A 38 kg pump is lifted by one DIN 580 M8 eye bolt: collar 20 mm, ring 36 mm outside and 20 mm inside. There is no room for it at the lifting point, so we need a piece between the two, 300 a year. It is fitted only for lifting.

Zero is the seat on the lifting post, heights upward.
- Post: seat 15 mm across, with an M8 thread 17 mm deep.
- The cabinet's deck lies from 4 to 5 mm, with a 12 mm hole over the post. It must carry no load.
- A port flange, 40 mm across, has its top at 30 mm and its axis 35 mm away. The eye's ring must clear it. In service this inlet flange carries a tee, whose clamp reaches within 4 mm of the adapter's axis at heights of 24 to 40 mm; tee and clamp come off before the adapter is fitted.

Rate it for twice the pump's weight, 750 N. The pump hangs 11° out of plumb, so the pull is slanted by as much.

The port flange decides the height. Its edge is 15 mm from this axis and the eye's ring reaches 18 mm, so the eye has to sit above it. The head's top is at 34 mm, 4 mm higher than the flange, and its 20 mm diameter seats the eye's whole collar.

That height makes a lever. The hook pulls at 62.5 mm, so 750 N × sin 11° × 62.5 mm = 9 N m. The neck may be no thicker than the deck's 12 mm hole allows; 11 mm leaves half a millimetre all round. It then bends at about 70 MPa, which C45 carries easily.

The M8 stud alone should not take that moment. Tightened to 12 N m, it presses the neck's shoulder onto the post with about 7,500 N, and the joint stays shut to some 14 N m. Flats 17 mm across take the spanner.

It is turned from bar and zinc-plated. The hole for the eye's thread ends about 3 mm above the neck, which therefore stays solid.

The model, in FreeCAD:

```python
"""Lifting adapter. Its neck passes the deck and seats on the post at z = 0; its head seats the eye bolt's whole collar, above the inlet flange.

750 N bend the neck to 70 MPa with 9 N m"""

import FreeCAD as App
import Part
from FreeCAD import Vector
from math import radians, sqrt, tan

BOTH = (1, -1)
PITCH = {3: 0.5, 4: 0.7, 5: 0.8, 6: 1, 8: 1.25, 10: 1.5}
EYE_TAP = (8, 20)
EYE_COLLAR = (20, 6)
EYE_SHANK = 13
STALK_STUD, STALK_NECK, STALK_H, STALK_FLATS = (8, 1.25, 14), (11, 10), 34, (17, 16, 28)  # the lifting adapter; its neck as size, length


def outline(*points):
    """The edges of an open line through points of radius and height."""
    return Part.makePolygon([Vector(r, 0, z) for r, z in points]).Edges


def drill(shape, place, d, depth):
    """A blind hole that ends in the drill's point."""
    down = Vector(0, 0, -1)
    hole = Part.makeCylinder(d / 2, depth, place, down)
    point = Part.makeCone(d / 2, 0, d / 2 / tan(radians(59)), place + down * depth, down)
    return shape.cut(hole.fuse(point))


def tap(shape, place, d, depth):
    """A blind coarse thread, drilled three pitches deeper."""
    shape = drill(shape, place, round(d - PITCH[d], 1), depth + 3 * PITCH[d])
    return shape.cut(Part.makeCylinder(d / 2, depth, place, Vector(0, 0, -1)))


def spanner_flats(shape, across, z0, z1):
    for s in BOTH:
        corner = Vector(-across, s * (across / 2 + 5) - 5, z0)
        shape = shape.cut(Part.makeBox(2 * across, 10, z1 - z0, corner))
    return shape


def stud(d, pitch, long):
    """The profile of a turned thread below z = 0, from its tip to the shoulder: chamfer, crest and relief"""
    r, root, relief = d / 2, d / 2 - 0.8 * pitch, 2 * pitch
    return (root, -long), (r, r - root - long), (r, -relief), (root, -relief), (root, 0)


(neck, long), head = STALK_NECK, EYE_COLLAR[0] / 2
r = 1.5
lower = outline((0, -STALK_STUD[2]), *stud(*STALK_STUD), (neck / 2, 0), (neck / 2, long - r))
corner = Part.Arc(
    Vector(neck / 2, 0, long - r),
    Vector(neck / 2 + r - r / sqrt(2), 0, long - r + r / sqrt(2)),
    Vector(neck / 2 + r, 0, long),
).toShape()
upper = outline((neck / 2 + r, long), (head - 1, long), (head, long + 1), (head, STALK_H - 0.3), (head - 0.3, STALK_H), (0, STALK_H), (0, -STALK_STUD[2]))

profile = Part.Face(Part.Wire([*lower, corner, *upper]))
adapter = profile.revolve(Vector(0, 0, 0), Vector(0, 0, 1), 360)
adapter = spanner_flats(adapter, *STALK_FLATS)
adapter = tap(adapter, Vector(0, 0, STALK_H), EYE_TAP[0], EYE_SHANK + 2)

result = adapter.removeSplitter()
Part.show(result)
```
